A forklift's fork carrier turns on an upright shaft at the rear of a narrow welded head. This plate holds the shaft's upper bearing. Distances run forward from the shaft's axis.

- Bearing: sealed spherical roller, 80 × 140 × 40 mm, dropped in from above. It takes 28 kN sideways in any direction and tolerates half a degree of tilt.
- A drive pinion's axis is 120 mm forward. Its hub runs in a bush of 65 mm outside diameter, 30 long.
- Side plates, 12 mm thick, have inner faces 83 mm from the centre line and end 105 mm forward.
- A cross wall stands on the plate, its front face 501 mm forward.
- Cables pass 460 mm forward, 54 mm to the left as seen from the front.
- A sheet cover lies 103 mm behind the axis; the head is 190 mm wide.

The shop can bore single plates, but not the welded head. Sixty a year.

Because the finished head can't be bored, both precise seats are made in the loose plate, and the self-aligning bearing takes up what welding tilts. Pinion and shaft share this one plate, so their 120 mm centre distance comes from a single set-up.

The plate is S355, 40 mm thick and 596 long, plasma cut and then bored. The bearing's seat is 139.97 mm wide and 32 deep, above an 8 mm ledge with a 126 mm opening that carries the outer ring. The bearing stands 8 mm proud.

The rear end is a half circle of 95 mm radius. That leaves 25 mm of steel round the bearing and 8 mm to the cover. Between bearing and bush 17.5 mm remain. A pull of 28 kN on the two 25 × 32 mm walls gives about 18 MPa.

Further forward the plate narrows to 166 mm and fits between the side plates for welding. A 22 mm hole passes the cables, and four 7 mm holes hold the plate on the mill's table.

The part in FreeCAD (millimetres):

```python
"""Head lug. The shaft's axis stands at x = 0, y = 1800; y runs to the rear, x to the right as seen from the front, and z = 0 is the underside."""

import FreeCAD as App
import Part
from FreeCAD import Vector

PLATE = 25
SPUR_M = 4
PINION_TEETH = 20
PIVOT_TEETH = 40
FRAME_Y = 990
BEAM = 80
BEAM_Y = FRAME_Y + PLATE + BEAM  # the face that carries the racks
RACK_H = 60
RACK_M = 6
RACK_PINION_TEETH = 20
SHAFT_Y = BEAM_Y + RACK_H - RACK_M + RACK_M * RACK_PINION_TEETH / 2
HEAD_HALF = 95
HEAD_T = 12
LUG_T = 40
HEAD_IN = HEAD_HALF - HEAD_T
HEAD_WALL_Y = SHAFT_Y + 90
PIVOT_Y = 1800
PIVOT_D = 80
PIVOT_BEARING = (PIVOT_D, 140, 40)
BEARING_LEDGE = 8
LEDGE_D = 126
PINION_BUSH = (60, 65, 30)
TURN_Y = PIVOT_Y - SPUR_M * (PINION_TEETH + PIVOT_TEETH) / 2
CABINET_PORTS = ((58, 1025), (-54, 1340))
PIVOT_SEAT = PIVOT_BEARING[1] - 0.03
CLAMP_D = 7


def both(*corners):
    """The right half's corners, followed by their mirror images."""
    return [*corners, *((-x, y) for x, y in reversed(corners))]


def rounds(d, z0, z1, points=((0, 0),)):
    return [Part.makeCylinder(d / 2, z1 - z0, Vector(x, y, z0)) for x, y in points]


def pivot_seat():
    return (rounds(LEDGE_D, 0, BEARING_LEDGE, [(0, PIVOT_Y)])
            + rounds(PIVOT_SEAT, BEARING_LEDGE, LUG_T, [(0, PIVOT_Y)]))


def make_head_lug():
    corners = both((HEAD_HALF, PIVOT_Y), (HEAD_HALF, PIVOT_Y - 70), (HEAD_IN, PIVOT_Y - 100), (HEAD_IN, HEAD_WALL_Y))
    points = [Vector(x, y, 0) for x, y in corners]
    sides = Part.makePolygon(points)
    end = Part.Arc(points[-1], Vector(0, PIVOT_Y + HEAD_HALF, 0), points[0]).toShape()
    lug = Part.Face(Part.Wire(sides.Edges + [end])).extrude(Vector(0, 0, LUG_T))

    holes = rounds(PINION_BUSH[1], 0, LUG_T, [(0, TURN_Y)])
    holes += rounds(22, 0, LUG_T, CABINET_PORTS[1:])
    holes += rounds(CLAMP_D, 0, LUG_T, both((65, 1400), (65, 1690)))
    holes += pivot_seat()
    for hole in holes:
        lug = lug.cut(hole)
    return lug.removeSplitter()


result = make_head_lug()
Part.show(result)
```
